Cooling air enters the open front of a cowl cheek beside an air-cooled flat engine, and at present it can slip past the port cylinders. Make it go down through their fins. Measured from the crank axis and the engine's mounting face, the cylinders reach 180 mm out, and their fins run from 21 to 193 mm aft. The cheek's inside wall is about 220 mm out at the front and 212 mm at the back, and its roof is about 90 mm up at the back. The firewall is 38 mm ahead of the mounting face. Beside it the inlet begins 145 mm out at 10 mm below the crank's height, and it reaches down to about 95 mm below the crank. The engine's frame, 8 mm thick and just ahead of the mounting face, reaches 88 mm out beside the crank; between frame and firewall the starter-generator reaches 40 mm out. The crankcase reaches 48 mm out and 48 mm up, and the intake pipe on top of it 17 mm out and 73 mm up. A throttle lead runs fore and aft 80 mm out and 69 mm up. The engine shakes by up to 5 mm on its mounts, and the cowl half must come off sideways without tools inside. Allow for 150 °C. 65 a year.

Air can pass the cylinders outboard, behind and ahead of them. One bent sheet closes these ways. A shelf 10 mm below the crank's height fills the strip between rocker covers and cheek, and reaches inward ahead of the front cylinder. Behind the rear cylinder the sheet turns up into a wall that follows the cheek to its roof.

The inboard edges stand at least 5.6 mm off the engine, so its 5 mm of movement doesn't touch them. The piece is bonded into the cowl half and leaves with it. A slot in the wall passes the throttle lead.

Ahead of the front cylinder the shelf reaches in on both sides of the engine's frame, to 46 mm out ahead of it and 54 mm out behind it. A shelf that stopped 145 mm out, where the inlet begins, would leave a hole about 57 mm wide and 59 mm long beside the frame, and the hole would go on inward ahead of the frame and behind it. From cheek to tip the shelf is 174 mm long. At an assumed 500 Pa and a modulus of 2 GPa, bare 3 mm sheet would hang about 13 mm at the tip. A rib of the same sheet, 15 mm high and bonded on along the edge before the cylinder, makes it about 30 times as stiff in bending; the tip then moves less than 2 mm, twist included.

The wall reaches in to the cowl's middle, 6 mm clear of crankcase and intake pipe. If it ended 62 mm out, a gap about 40 mm high would lead aft over the crankcase. Between 33 and 54 mm up it steps back to 62 mm out, because the throttle servo's shelf on the engine reaches 58 mm out there, 4 mm behind the wall. A 14 mm slot runs from the edge beside the pipe to 108 mm out, which leaves room for the throttle lead's slack. 2 mm silicone, bonded over the slot and slit along its middle to the open end, closes it round the lead, and lets the lead out when the cowl half comes off.

Two ways remain that this piece can't close. Below the shelf the inlet is open, 75 mm wide at the top and about 85 mm deep, and that air passes under the cylinders. I ask the firewall's designer for a plate of that size on the firewall, cut out round the cowl's bracket. Air can also cross over the crankcase and leave past the starboard baffle. Its shelf stops 145 mm out and its wall 62 mm out. I ask its designer to bring both in as here, with a slot and slit silicone in the shelf for the throttle lead, which rises there, and to close the 15 mm between that wall and this one, which stands further forward.

PPSU keeps its stiffness at 150 °C. I cut 3 mm sheet flat and bend it hot, once, round a 10 mm inside radius; a formed part would need a plug for 65 pieces.

CAD program (build123d, mm):

```python
"""Port baffle: x to port from the crank axis, y aft from the aircraft's nose, z up from the runway.
The crank axis is at z = 960, and the engine's mounting face at y = 2003.5."""

import math
from functools import cache
from build123d import *

BOND, SEAM = 0.15, 0.4  # bond line; gap between two covers
COWL_ROWS = [(1935, 211, 562, 1050, 691, 2, 3.45), (1965, 206, 573, 1047, 700, 2, 3.4), (2050, 187, 613, 1037, 742, 2, 3.1), (2140, 157, 675, 1025, 803, 2, 2.8),
             (2230, 115, 765, 1012, 875, 2, 2.4), (2325, 55, 900, 996, 955, 2, 2)]
CHEEK_ROWS = [(1935, 220, 835, 1064, 951, 3, 3), (2050, 225, 808, 1063, 945, 3.2, 3.4), (2140, 222, 802, 1058, 940, 3.4, 3.8),
              (2230, 210, 808, 1050, 935, 3.6, 4), (2325, 180, 826, 1036, 930, 3.6, 4.2)]  # the cheeks' open fronts are the cooling inlets
POD_END = 1965
COWL_END = 2302
SHELL_T = 2.2
SHELL_DRAFT = 2.5
FACING_T = 0.5
CRANK_Z = 960
RUBBER_H = 30
ENGINE_PLATE_T = 8
ENGINE_Y = POD_END + FACING_T + RUBBER_H + ENGINE_PLATE_T
CYLINDER_PITCH = 90
BANK_Y = {1: 107, -1: 125}
HEAD_FIN_HALF = 41
ROCKER_X = 180
BAFFLE_T, BAFFLE_R, BAFFLE_GAP = 3, 10, 6  # the gap lets the engine move on its mounts
RIB_END, RIB_H = 220, 15  # the shelf's rib ends just short of the cheek's wall
STARTER_X, FRAME_X, CASE_HALF = 40, 88, 48  # how far the engine reaches out beside the shelf; the crankcase reaches as far up
INTAKE_RISE, INTAKE_R = 56, 17  # the intake pipe's axis over the crank, and its radius
SERVO_STEP = (62, CRANK_Z + 33)  # x and z of the corner of the wall's step round the throttle servo's shelf
THROTTLE_WAY, THROTTLE_SLOT = (108, CRANK_Z + 69), 14  # x of the end and z of the middle of the throttle lead's slot, and its width; slit silicone covers it
X, Y, Z = Vector(1, 0, 0), Vector(0, 1, 0), Vector(0, 0, 1)
CUT, KEEP = Mode.SUBTRACT, Mode.INTERSECT


def sin(degrees):
    return math.sin(math.radians(degrees))


def cos(degrees):
    return math.cos(math.radians(degrees))


def tan(degrees):
    return math.tan(math.radians(degrees))


def station(y):
    """The plane across the aircraft at y. Its sketch axes are x and z, and it faces forward."""
    return Plane.XZ.offset(-y)


def window(u0, u1, v0, v1, r=0):
    with BuildSketch() as sketch:
        with Locations(((u0 + u1) / 2, (v0 + v1) / 2)):
            RectangleRounded(abs(u1 - u0), abs(v1 - v0), r) if r else Rectangle(abs(u1 - u0), abs(v1 - v0))
    return sketch.sketch


def girth(row, count=40):
    """Points round one section of the pod, from the starboard side over the top."""
    y, half, belly, crown, mid, above, below = row
    points = []
    for k in range(count):
        c, s = -cos(360 * k / count), sin(360 * k / count)
        high, n = (crown - mid, above) if s >= 0 else (mid - belly, below)
        r = (abs(c) ** n + abs(s) ** n) ** (-1 / n)
        lean = abs(half * r * c) * tan(SHELL_DRAFT) * min(n - 2, 1) if n > 2 else 0  # flat bellies and crowns have draft from the middle
        points.append(Vector(half * r * c, y, mid + (high - lean) * r * s))
    return points


def hull(rows, inset=0.0, planar=True):
    """A smooth solid through the rows, or the room that lies one wall inside it. A dome's room isn't planar: its sections move aft."""
    rings, sections = [girth(row) for row in rows], []
    for i, ring in enumerate(rings):
        ahead, behind, points = rings[max(i - 1, 0)], rings[min(i + 1, len(rings) - 1)], []
        normals = [(ring[(k + 1) % len(ring)] - ring[k - 1]).cross(behind[k] - ahead[k]).normalized() for k in range(len(ring))]
        aft = 0 if planar else -inset * sum(normal.Y for normal in normals) / len(ring)
        for point, normal in zip(ring, normals):
            level = Vector(normal.X, 0, normal.Z)
            points.append(point + Y * aft - level * ((inset + aft * normal.Y) / level.length ** 2))
        sections.append(Wire([Edge.make_spline(points, periodic=True, parameters=list(range(len(points) + 1)))]))
    return Solid.make_loft(sections)


@cache
def cowl_lofts(inset=0.0):
    return hull(COWL_ROWS, inset), hull(CHEEK_ROWS, inset)


def section_on(body, plane):
    cut = body & Face.make_rect(6000, 6000, plane)
    face = plane.to_local_coords(cut.faces()[0])
    return face if face.normal_at().Z > 0 else -face


def baffle_form(side):
    """The baffle for that bank of cylinders, drawn to port: its shelf in x and y, its back wall in x and z, and the x of its bend's two ends."""
    room, inboard = cowl_lofts(SHELL_T + BOND)[1], ROCKER_X + BAFFLE_GAP
    front, back = (ENGINE_Y + y + way * (HEAD_FIN_HALF + BAFFLE_GAP) for y, way in zip(cylinder_stations(side), (-1, 1)))
    with BuildSketch() as shelf:
        add(section_on(room, Plane.XY.offset(CRANK_Z - BAFFLE_R)))
        add(window(STARTER_X + BAFFLE_GAP, 300, POD_END + FACING_T + SEAM, back - BAFFLE_R), mode=KEEP)
        add(window(0, inboard, front, COWL_END, BAFFLE_R), mode=CUT)
        add(window(0, FRAME_X + BAFFLE_GAP, ENGINE_Y - ENGINE_PLATE_T - BAFFLE_GAP, ENGINE_Y + BAFFLE_GAP, BAFFLE_GAP), mode=CUT)  # round the engine's frame
        add(window(0, CASE_HALF + BAFFLE_GAP, ENGINE_Y, COWL_END), mode=CUT)
    over_case = CRANK_Z + CASE_HALF + BAFFLE_GAP
    with BuildSketch() as wall:
        add(section_on(room, station(back + BAFFLE_T)))
        add(window(BOND, 300, CRANK_Z, 1200), mode=KEEP)
        add(window(0, CASE_HALF + BAFFLE_GAP, 0, over_case), mode=CUT)
        with Locations((0, CRANK_Z + INTAKE_RISE)):
            Circle(INTAKE_R + BAFFLE_GAP, mode=CUT)
        if side > 0:
            add(window(0, *SERVO_STEP, over_case, BAFFLE_GAP), mode=CUT)
            end, middle = THROTTLE_WAY
            add(window(0, end, middle - THROTTLE_SLOT / 2, middle + THROTTLE_SLOT / 2, BAFFLE_GAP), mode=CUT)
    return shelf.face(), wall.face(), (inboard, wall.edges().sort_by(Axis.Y)[0].bounding_box().max.X)


def cylinder_stations(side):
    return [BANK_Y[side] + k * CYLINDER_PITCH / 2 for k in (-1, 1)]


side = 1

shelf, wall, ends = baffle_form(side)
knee = shelf.bounding_box().max.Y
front = ENGINE_Y + cylinder_stations(side)[0] - HEAD_FIN_HALF - BAFFLE_GAP  # the shelf's edge before the front cylinder
with BuildPart() as piece:
    with BuildSketch(Plane.XY.offset(CRANK_Z - BAFFLE_R)):
        add(shelf)
    extrude(amount=BAFFLE_T, dir=-Z)
    with BuildSketch(Plane.XY.offset(CRANK_Z - BAFFLE_R)):  # the rib, bonded on
        add(window(CASE_HALF + BAFFLE_GAP, RIB_END, front - BAFFLE_T, front))
    extrude(amount=RIB_H, dir=Z)
    with BuildSketch(station(knee)):
        add(window(*ends, CRANK_Z - BAFFLE_R - BAFFLE_T, CRANK_Z - BAFFLE_R))
    revolve(axis=Axis((0, knee, CRANK_Z), X), revolution_arc=90)
    with BuildSketch(station(knee + BAFFLE_R)):
        add(wall)
    extrude(amount=BAFFLE_T, dir=Y)

result = piece.part
```
